On our robot's gripper bracket two sloping seats, one for each gripper, lean together like a roof. They need tying together at both open sides so that they can't fold or spread. It's the same piece on each side, 400 a year.

Datum is the middle of the bracket's mounting face; x runs across, z outward. The seats' faces lie 85 mm from the datum, tilted 45° left and right. Each seat has three M8 threads in its side edge, at (23.3, 79.9), (51.6, 51.6) and (79.9, 23.3), mirrored for the other; the washers are Ø16. Don't rise above the seat faces, where the grippers sit. The bracket is 214 mm long.

The wrist can put 200 N m through the bracket, half of it on each side. Coolant gets everywhere.

The load lies in the plane of the piece, so a flat sheet does it: 5052, 6 mm thick, laser cut, with no bends. The alloy stands coolant well, and anodising covers the whole piece.

With 100 N m a side, taken by the outer screws of a seat 80 mm apart, each carries 1.25 kN. On 8 × 6 mm of hole that is 26 MPa, so 6 mm is ample.

The outline is a low triangle, 208 mm long. Its slopes run 4 mm under the seat faces, so the plate can never lift a gripper off its seat. That leaves 8 mm from each hole's centre to the edge, just what the washer covers.

At the ridge a vee notch with a 6 mm radius replaces the point, and the other corners are rounded to 2 mm for hands. That rounds the outline only, and the laser leaves the edges along both faces sharp, so they're broken by 0.4 mm all round before the plate is anodised. Under each washer's rim the break takes a sliver, 1% of its seat. The six holes are Ø9, which gives the seats room to settle before the screws are tightened. Being symmetrical, one cut part fits both sides.

The model, in CadQuery:

```python
"""Side plate, drawn flat from the bracket's datum: x is the bracket's x, y is its z, and the inner face lies on z = 0."""

import math
import cadquery as cq

SPLAY = 45
SEAT_AT = 85
SEAT_THICK = 24
SEAT_END = -58
SIDE_LONG, SIDE_THICK, SIDE_FOOT, SIDE_DROP, SIDE_PITCH = 208, 6, 5, 4, 40
BREAK = 0.4  # cut edges that a hand meets
CLEAR = {2.5: 2.9, 3: 3.4, 4: 4.5, 5: 5.5, 6: 6.6, 8: 9, 10: 11, 12: 13.5, 16: 17.5}

APEX = SEAT_AT / math.cos(math.radians(SPLAY))


def side_screws():
    """Screw places on both sides, along the middle of the splayed seat plates."""
    c, s = math.cos(math.radians(SPLAY)), math.sin(math.radians(SPLAY))
    middle = SEAT_AT - SEAT_THICK / 2
    return [
        (side * (k * SIDE_PITCH * c + middle * s), middle * c - k * SIDE_PITCH * s)
        for k in (-1, 0, 1)
        for side in (-1, 1)
    ]


def side_plate_blank():
    edge, notch, end = APEX * (1 - SIDE_DROP / SEAT_AT), -SEAT_END * APEX / SEAT_AT, SIDE_LONG / 2
    half = [(end, SIDE_FOOT), (end, edge - end), ((edge - notch) / 2, (edge + notch) / 2)]
    return (
        cq.Workplane("XY")
        .polyline([*half, (0, notch), *[(-x, y) for x, y in reversed(half)]])
        .close()
        .extrude(SIDE_THICK)
        .edges("|Z")
        .filter(lambda e: abs(e.Center().x) < 1)
        .fillet(6)
        .edges("|Z")
        .filter(lambda e: abs(e.Center().x) > 10)
        .fillet(2)
    )


result = (
    side_plate_blank()
    .faces("|Z")
    .edges()
    .chamfer(BREAK)
    .faces(">Z")
    .workplane(origin=(0, 0, SIDE_THICK))
    .pushPoints(side_screws())
    .hole(CLEAR[8])
)
```
